Background: a folding machine's clamping beam is a triangular welded box, and this is its lower chord. Distances run back from its front edge.

- Noses in front of the beam take 280 kN upward, spread over 3200 mm. Arms hold the beam at its ends, 3580 mm between centres and 3540 mm between inner faces.
- The middle may rise by about 2 mm.
- With the beam open, the keel's underside lies level, 55 mm above the table and 32 mm above a gauge bar. Nothing may hang lower there.
- A 20 mm back plate stands on top, from 290 to 311 mm back.
- At each end a clamp cylinder's pin crosses the keel's level 281 mm back. It ends 27 mm inside the arm's face, with a circlip to be reached by hand.
- A cable clip needs an M4 screw from below, 79 mm from the right arm and 55 mm back.
- Yearly number: 60.

Clamping bows the beam upward, with 140 kN × (1.79 − 0.80) m = 139 kN m in the middle, and this chord is squeezed. Stiffness decides its size, and nothing may be added below, where the open beam just clears table and gauge bar. So the section comes from thickness: one S355 plate of 320 × 60 mm. With it I estimate a rise of 1.9 mm, still to be tested. The price is about 525 kg.

The width carries the back plate and leaves a 9 mm ledge behind it for the weld.

Each rear corner has a notch, 70 mm along the beam and 120 mm deep, for the cylinder's fork and pin. It leaves 43 mm beyond the pin's tip, enough for circlip and fingers. The inner corner is rounded to 30 mm, since a sharp one would raise the stress.

The outline is flat and simple, so it is flame-cut. The M4 thread for the clip is blind, 8 mm deep.

CAD program (build123d, mm):

```python
"""Beam keel. The thick chord of the box, opposite the face plate; it reaches back to the tails of the arms."""

from build123d import *

UP = (0, 0, 1)
SIDES = (1, -1)  # right end first
PITCH = {3: 0.5, 4: 0.7, 5: 0.8, 6: 1, 8: 1.25, 10: 1.5, 12: 1.75, 16: 2, 20: 2.5}
G14, G38, G34 = 13.16, 16.66, 26.44  # pipe threads, ISO 228
G_PITCH = {G14: 1.337, G38: 1.337, G34: 1.814}
CORE = {3: 2.5, 4: 3.3, 5: 4.2, 6: 5, 8: 6.8, 10: 8.5, 12: 10.2, 16: 14, 20: 17.5, G14: 11.8, G38: 15.25, G34: 24.6}  # tap drills
INNER = 1770
BELLY_W = 93
KEEL_W = 320
KEEL_T = 60
KEEL_NOTCH_X, KEEL_NOTCH_Y, KEEL_NOTCH_R = 1700, 200, 30  # room for a clamp cylinder's fork, its circlip and a finger
TILT_AT = (1680, BELLY_W / 2)
KEEL_CLIP_AT = (TILT_AT[0] + 11, 55)


def at(point, way=UP, across=None):
    """A place whose z points along way, and whose x along across."""
    return Plane(point, x_dir=across, z_dir=way).location


def outline(plane, corners):
    """A polygon on a plane; a third number rounds that corner."""
    points = [c[:2] for c in corners]
    clockwise = sum(a[0] * b[1] - a[1] * b[0] for a, b in zip(points, points[1:] + points[:1])) < 0
    with BuildSketch(plane) as shape:
        Polygon(*(points[::-1] if clockwise else points), align=None)
        for u, v, r in (c for c in corners if len(c) == 3):
            fillet(shape.vertices().sort_by_distance((u, v, 0))[0], r)
    return shape.sketch


def boss(d, places, way, length, mode=Mode.ADD):
    with Locations(*[at(p, way) for p in places]):
        Cylinder(d / 2, length, align=(Align.CENTER, Align.CENTER, Align.MIN), mode=mode)


def drill(d, places, way, depth):
    boss(d, places, way, depth, Mode.SUBTRACT)


def tap(d, places, way, depth):
    """A blind thread, drilled three pitches deeper."""
    drill(d, places, way, depth)
    drill(CORE[d], places, way, depth + round(3 * {**PITCH, **G_PITCH}[d]))


end = [(INNER, 0), (INNER, KEEL_NOTCH_Y), (KEEL_NOTCH_X, KEEL_NOTCH_Y, KEEL_NOTCH_R), (KEEL_NOTCH_X, KEEL_W)]
with BuildPart() as p:
    extrude(outline(Plane.XY, [(s * x, *rest) for s in SIDES for x, *rest in end[::s]]), KEEL_T)
    tap(4, [(*KEEL_CLIP_AT, 0)], UP, 8)

result = p.part
```
